The driven pivot of a robot's lifting arm: it joins the arm to its drive and carries that side of the arm in a bearing.

All depths are in mm from the outer face of the arm's leg, inward along the pivot axis.
- 0 to 2.2: round recess in the leg, 19.2 across.
- 2.2 to 8: hexagonal hole in the leg, 10.96 across flats.
- 9 to 10.3: cover wall, with a slot 11.2 wide.
- 12 to 16: ball bearing, 10 bore.
- 16 to 23: the drive crank's hexagonal hole, 8.36 across flats.
- 23 to 26: end of the servo's horn, a flat face with a 3.2 hole for a screw.
- 26 to 32: M3 thread in the servo's output.

Torque reaches 0.6 N m at stall, and a ram on the arm can put up to 50 N across the pivot at the leg. It goes in from outside, after the arm is in place. The robots number 200 a year.

Everything has to enter from outside, so the diameters step down inward. First comes a head of 14 x 2 that stops on the recess floor, then a hexagon of 11 across flats for the arm and a round journal for the bearing. Last is a hexagon of 8.4 for the crank. Both hexagons are 0.04 over their holes, which takes out the play.

The journal is 9.8 across, with eight crush ribs that stand to 10.08 and grip the bearing's ring as printed. It also passes the cover's slot. A ram bends it with 50 x 8.9 = 445 N mm, 5 MPa.

One M3 x 30 screw through the 3.4 hole reaches the servo's thread and holds the stack together.

I print it solid in PETG, face down and shaft upright. Torque then shears between layers. Taken as a round bar of 8.4 with its hole, the thin end sees 5 MPa at 0.6 N m.

The part in build123d (millimetres):

```python
"""Horn disc. The arm's driven pivot: a hexagon in the arm's leg, a journal in the bearing, a hexagon in the crank.

z = 0 is the head's outer face, 0.2 mm inward of the leg's outer face, and z points inward.
"""

from build123d import *

m3_clear = 3.4
lead_in = 0.4
bearing_bore = 10
rib_gap, crush, rib_r, rib_count = 0.1, 0.04, 1, 8
arm_in_x = 32.5
pivot_disc_d = 14
pivot_disc_x = 40.3
servo_x = 8.5
horn_x = servo_x + 2.5
horn_h = 6.5
horn_disc_t, eye_hex, crank_hex = 2, 11, 8.4  # the hexagons across their flats
horn_bearing_x = 24.5
horn_face_x = horn_x + horn_h
UP = (Align.CENTER, Align.CENTER, Align.MIN)


def turned(*profile):
    """A body of revolution about z, from (diameter, z) corners."""
    with BuildPart() as body:
        with BuildSketch(Plane.XZ):
            Polygon(*[(d / 2, z) for d, z in profile], align=None)
        revolve(axis=Axis.Z)
    return body.part


def crush_rib(length):
    """It stands on z = 0, and its top is a lead-in."""
    return turned((0, 0), (2 * rib_r, 0), (2 * rib_r, length - 0.8), (2 * rib_r - 0.6, length), (0, length))


def journal(length, *ribs):
    """For a bearing's 10 mm bore, up from z = 0, with a lead-in on top. ribs: from and to, for each ring of crush ribs."""
    d = bearing_bore - 2 * rib_gap
    with BuildPart() as shaft:
        add(turned((0, 0), (d, 0), (d, length - lead_in), (d - 2 * lead_in, length), (0, length)))
        for low, high in ribs:
            with Locations((0, 0, low)), PolarLocations(bearing_bore / 2 + crush - rib_r, rib_count, start_angle=180 / rib_count):
                add(crush_rib(high - low))
    return shaft.part


def hexagon(across_flats, z):
    with BuildSketch(Plane.XY.offset(z)) as outline:
        RegularPolygon(across_flats / 2, 6, major_radius=False)
    return outline.sketch


def hex_spigot(across_flats, length):
    """Up from z = 0, with a lead-in on top."""
    with BuildPart() as spigot:
        extrude(hexagon(across_flats, 0), length)
        chamfer(spigot.faces().sort_by(Axis.Z)[-1].edges(), lead_in)
    return spigot.part


journal_z, crank_z = pivot_disc_x - arm_in_x, pivot_disc_x - horn_bearing_x
with BuildPart() as disc:
    Cylinder(pivot_disc_d / 2, horn_disc_t, align=UP)
    chamfer(disc.edges().sort_by(Axis.Z)[0], 0.3)
    with Locations((0, 0, horn_disc_t)):
        add(hex_spigot(eye_hex, journal_z - horn_disc_t))
    with Locations((0, 0, journal_z)):
        add(journal(crank_z - journal_z - rib_gap, (0, crank_z - journal_z - 0.5)))
        add(hex_spigot(crank_hex, arm_in_x - horn_face_x))
    Hole(m3_clear / 2)

result = disc.part
```
